One housing under a drone's spray tank has to strain the liquid and feed two centrifugal pumps. Datum: the vertical tank axis where it crosses the horizontal pump axis.

- Tank outlet: four 9.6 mm bosses that end 31 mm above, a 30 mm spigot with a 30 × 2 O-ring under a 32.9 mm collar that ends 27.8 mm above, and four 4.2 mm tapping screws, one in each boss, at ±16 mm along the pump axis and ±27 mm across it.
- Strainer: a basket 34.6 mm across and 44 mm long, put in from below behind a cap threaded M40 × 2. The basket stands level with the cap's sealing face, 25.3 mm below the datum, which presses a flat seal 46 × 40 × 1.5 mm on the bowl's rim.
- Pumps: one to each side. Impellers are 39 mm across. Each is closed by a can with a 44 × 2 O-ring for a 48 mm bore, seated 62 mm from the datum and held by an M54 × 2 nut. A 5 mm spindle, pressed into the can, ends 34.9 mm out and must not creep inward.
- Flow meter: it plugs onto two 12 mm tubes, 44 mm to each side, 15 mm up, ending 42 mm to the rear, with one screw between them.
- 8 L/min a side, up to 3 bar, pesticides and fertilisers.
- 30,000 a year.

Bowl, chambers and outlets in one piece save every joint between them. Polypropylene with 30% glass stands the chemicals. The mould opens along the outlets, and four slides form the tank socket, the strainer bowl and the two chambers.

The tank socket is 33.2 mm wide round the 30 mm spigot, which squeezes the O-ring from 2 to 1.6 mm. Its flange is about 4 mm thick and fixes the outlets' direction.

Each chamber is 48 mm in bore, with a lead-in 1.8 mm long at 18 degrees so that the O-ring isn't cut. Behind the lead-in, 1.8 mm of wall remain at the root of the M54 thread, which is 51.55 mm across; 3 bar gives 0.3 × 24 / 1.8 = 4.0 MPa. A 2 mm bar across each 18 mm inlet stops 0.4 mm short of the spindle and keeps it in its seat.

The threads are cut on a lathe, and the four flange holes drilled.

The part in build123d (millimetres):

```python
"""Pump body."""

import math
from collections import namedtuple
from build123d import *

def tan(degrees):
    return math.tan(math.radians(degrees))


def mirrored(*points):
    """Each point, and its twin on the other side of x = 0."""
    return [(side * p[0], *p[1:]) for p in points for side in (1, -1)]


COVE = 1.2  # radius in the inside corners of mouldings, half their usual wall
NECK_D = 110
NECK_HIGH = 44
NECK_PITCH = 5
NECK_NOSE = 7
NECK_THREAD = 15
CAP_SKIRT = 26
SUMP_D = 40
FINE_PITCH = 2
SUMP_FACE, SUMP_SPIGOT, SUMP_GLAND, SUMP_SCREWS = 18, 30, 33.2, mirrored((16, 27), (16, -27))  # flange under the tank, for an O-ring 30 x 2
PUMP_DROP, CHAMBER_D, CHAMBER_FROM, CHAMBER_TO, PUMP_THREAD = 49, 48, 37, 62, 54
PUMP_TOP = PUMP_DROP - SUMP_FACE
RING_LEAD = 1.8
RING_LEAD_ANGLE = 18
OUTLET_X = 44
OUTLET_Z = 15
OUTLET_Y = 42
BOWL_ROOF = 19
INLET_BAR = 34.5
CUT, KEEP = Mode.SUBTRACT, Mode.INTERSECT
UP, DOWN, OVER = (0, 0, 1), (0, 0, -1), Rot(180, 0, 0)
ALONG_Y = Plane(origin=(0, 0, 0), x_dir=(1, 0, 0), z_dir=(0, 1, 0))
Bore = namedtuple("Bore", "place d depth kind pitch lead", defaults=["drill", None, 0])  # kind: drill, ream, tap (through) or blind (tapped); lead: chamfer
Thread = namedtuple("Thread", "place d pitch long male")  # its place is the mouth
PITCH = {3: 0.5, 4: 0.7, 5: 0.8, 6: 1, 8: 1.25, 10: 1.5}


def seat(origin, out=UP, x=None):
    """A place whose z points out of the work."""
    return Location(Plane(origin=origin, x_dir=x, z_dir=out))


def outline(points, r=0):
    """A polygon with rounded corners; a third number on a point is its own radius."""
    with BuildSketch() as sketch:
        Polygon(*[p[:2] for p in points], align=None)
        for p in points:
            if radius := p[2] if len(p) > 2 else r:
                fillet(sketch.vertices().sort_by_distance((*p[:2], 0))[0], radius)
    return sketch.sketch


def oblong(wide, high, r=0, at=((0, 0),)):
    with BuildSketch() as sketch:
        with Locations(*at):
            RectangleRounded(wide, high, r) if r else Rectangle(wide, high)
    return sketch.sketch


def pad(sketch, start, stop, draft=0, on=Plane.XY, mode=Mode.ADD):
    """Extrudes a sketch from start to stop along the plane's normal; it narrows by draft on the way."""
    solids = []
    for face in sketch.faces():
        solid = Solid.extrude(Pos(0, 0, start) * face, (0, 0, stop - start))
        if draft:
            sides = [f for f in solid.faces() if abs(f.normal_at().Z) < 0.5]
            solid = solid.draft(sides, Plane((0, 0, start), z_dir=(0, 0, stop - start)), draft)
        solids.append(on * solid)
    return add(solids, mode=mode)


def posts(spots, d, start, stop, draft=0, on=Plane.XY, mode=Mode.ADD):
    """Round bosses or holes of diameter d at start; they narrow by draft toward stop."""
    high, solids = abs(stop - start), []
    for spot in spots:
        base = Plane((*spot, start), z_dir=(0, 0, stop - start))
        solids.append(on * (Solid.make_cone(d / 2, d / 2 - high * tan(draft), high, base) if draft else Solid.make_cylinder(d / 2, high, base)))
    return add(solids, mode=mode)


def post(d, start, stop, draft=0, on=Plane.XY, mode=Mode.ADD):
    return posts([(0, 0)], d, start, stop, draft, on, mode)


def turned(profile, r=0, on=Plane.XY, mode=Mode.ADD):
    """Revolves a profile of (radius, height) about the plane's normal."""
    return add(on * Solid.revolve(Plane.XZ * outline(profile, r).face(), 360, Axis.Z), mode=mode)


def sleeve(outer, inner, start, stop, on=Plane.XY, mode=Mode.ADD):
    return turned([(inner / 2, start), (outer / 2, start), (outer / 2, stop), (inner / 2, stop)], on=on, mode=mode)


def drilled(bores):
    """Cuts machined holes. A blind thread has its core hole three pitches deeper."""
    tools = []
    for place, d, depth, kind, _, lead in bores:
        tools.append(place * Solid.make_cylinder(d / 2, depth + 1, Plane((0, 0, -depth))))
        if lead:
            tools.append(place * Solid.make_cone(d / 2 - 0.1, d / 2 + lead + 0.1, lead + 0.2, Plane((0, 0, -lead - 0.1))))
        if kind == "blind":
            tools.append(place * Solid.make_cylinder((d - PITCH[d]) / 2, 3 * PITCH[d] + 1, Plane((0, 0, -depth - 3 * PITCH[d]))))
    add(tools, mode=CUT)


def chased(threads):
    # The mouldings' threads are cut, not moulded
    for place, d, pitch, long, male in threads:
        sleeve(d, d - pitch, -long, 0, on=place) if male else post(d, 1, -long, on=place, mode=CUT)


THREADS = {
    "Filler neck": [Thread(Pos(0, 0, NECK_HIGH - NECK_NOSE), NECK_D, NECK_PITCH, NECK_THREAD, True)],
    "Filler cap": [Thread(Pos(0, 0, -CAP_SKIRT) * OVER, NECK_D, NECK_PITCH, CAP_SKIRT - 7, False)],
    "Pump body": [Thread(Pos(0, 0, -22) * OVER, SUMP_D, FINE_PITCH, 10, False),
                  *(Thread(seat((side * CHAMBER_TO, 0, 0), (side, 0, 0)), PUMP_THREAD, FINE_PITCH, 9, True) for side in (1, -1))],
    "Strainer cap": [Thread(Pos(0, 0, 12), SUMP_D, FINE_PITCH, 9, True)],
    "Pump nut": [Thread(Pos(0, 0, -14) * OVER, PUMP_THREAD, FINE_PITCH, 11, False)],
}


def make_threaded(piece, blank):
    with BuildPart() as part:
        add(blank())
        chased(THREADS[piece])
    return part.part


def sump_flange(r):
    """The outline of the flange between tank and pumps, r outside its screws."""
    x, y = SUMP_SCREWS[0]
    return oblong(2 * (x + r), 2 * (y + r), r)


def pump_rooms():
    """The hollows of the pump body, each with the way that it opens: the socket for the tank, the bowl, and the two chambers."""
    s, r, gland, pilot = (SUMP_D - FINE_PITCH) / 2, CHAMBER_D / 2, SUMP_GLAND / 2, SUMP_SPIGOT / 2 + 0.15
    mouth = r + RING_LEAD * tan(RING_LEAD_ANGLE)
    chamber = [(0, 10), (8.8, 10), (9.1, CHAMBER_FROM - 2), (r - 0.3, CHAMBER_FROM, COVE), (r, CHAMBER_TO - RING_LEAD, 1), (mouth, CHAMBER_TO), (mouth, 130), (0, 130)]
    socket = [(0, BOWL_ROOF), (13, BOWL_ROOF), (13.1, PUMP_TOP - 9), (pilot, PUMP_TOP - 9, 0.4), (pilot + 0.03, PUMP_TOP - 6), (gland - 0.02, PUMP_TOP - 6, 0.4), (gland + 0.03, PUMP_TOP - 1.5),
              (gland + 0.7, PUMP_TOP + 1), (gland + 0.7, 130), (0, 130)]
    bowl = [(0, -BOWL_ROOF), (s - 0.4, -BOWL_ROOF, COVE), (s + 0.05, 22), (SUMP_D / 2 + 0.2, 22), (SUMP_D / 2 + 0.25, 25), (SUMP_D / 2 + 0.25, 130), (0, 130)]
    rooms = []
    for profile, way in ((socket, UP), (bowl, DOWN), (chamber, (1, 0, 0)), (chamber, (-1, 0, 0))):
        with BuildPart() as room:
            turned(profile, on=seat((0, 0, 0), way))
            if profile is chamber:  # a bar across the inlet keeps the spindle in its seat
                pad(oblong(30, 2), INLET_BAR, 9, -1, on=seat((0, 0, 0), way, UP), mode=CUT)
        rooms.append((room.part, way))
    return rooms


def blank_pump_body():
    """Strainer bowl under the tank, with a pump chamber on each side. Its flange is screwed to the tank outlet, and the strainer cap screws in, M40 x 2."""
    thread = PUMP_THREAD / 2
    outlets = mirrored((OUTLET_X, -OUTLET_Z))
    with BuildPart() as part:
        turned([(0, -24.4), (23, -24), (23, BOWL_ROOF + 1), (20, BOWL_ROOF + 4, COVE), (20, PUMP_TOP - 1), (0, PUMP_TOP - 1)])
        with BuildPart():
            for way in (1, -1):
                pad(oblong(44, 4.5, 0, [(0, PUMP_TOP - 2)]), 0, way * 40, 0.5, on=Plane.XZ)
            pad(sump_flange(6.5), 0, 40, mode=KEEP)
        fillet(part.edges(Select.NEW), COVE)
        for side in (1, -1):
            turned([(0, 0), (12, 0), (12, CHAMBER_FROM - 5, COVE), (thread, CHAMBER_FROM - 3, 3), (thread, CHAMBER_TO), (0, CHAMBER_TO)], on=seat((0, 0, 0), (side, 0, 0)))
            fillet(part.edges(Select.NEW), COVE)
        posts(outlets, 12, OUTLET_Y - 1.5, 0, -0.5, on=ALONG_Y)
        fillet(part.edges(Select.NEW), 1)
        posts(outlets, 12, OUTLET_Y - 1.5, OUTLET_Y, 20, on=ALONG_Y)
        posts([(0, -OUTLET_Z)], 8.4, OUTLET_Y - 8, 20, -1, on=ALONG_Y)
        add([room for room, _ in pump_rooms()], mode=CUT)
        posts(outlets, 8, OUTLET_Y, 5, 0.5, on=ALONG_Y, mode=CUT)
        posts([(0, -OUTLET_Z)], 3.4, OUTLET_Y - 8, 22.5, 0.5, on=ALONG_Y, mode=CUT)
    return part.part


def bores_pump_body():
    return [Bore(Pos(*spot, PUMP_TOP + 0.3), 4.5, 5) for spot in SUMP_SCREWS]


with BuildPart() as part:
    add(make_threaded("Pump body", blank_pump_body))
    drilled(bores_pump_body())

result = part.part
```
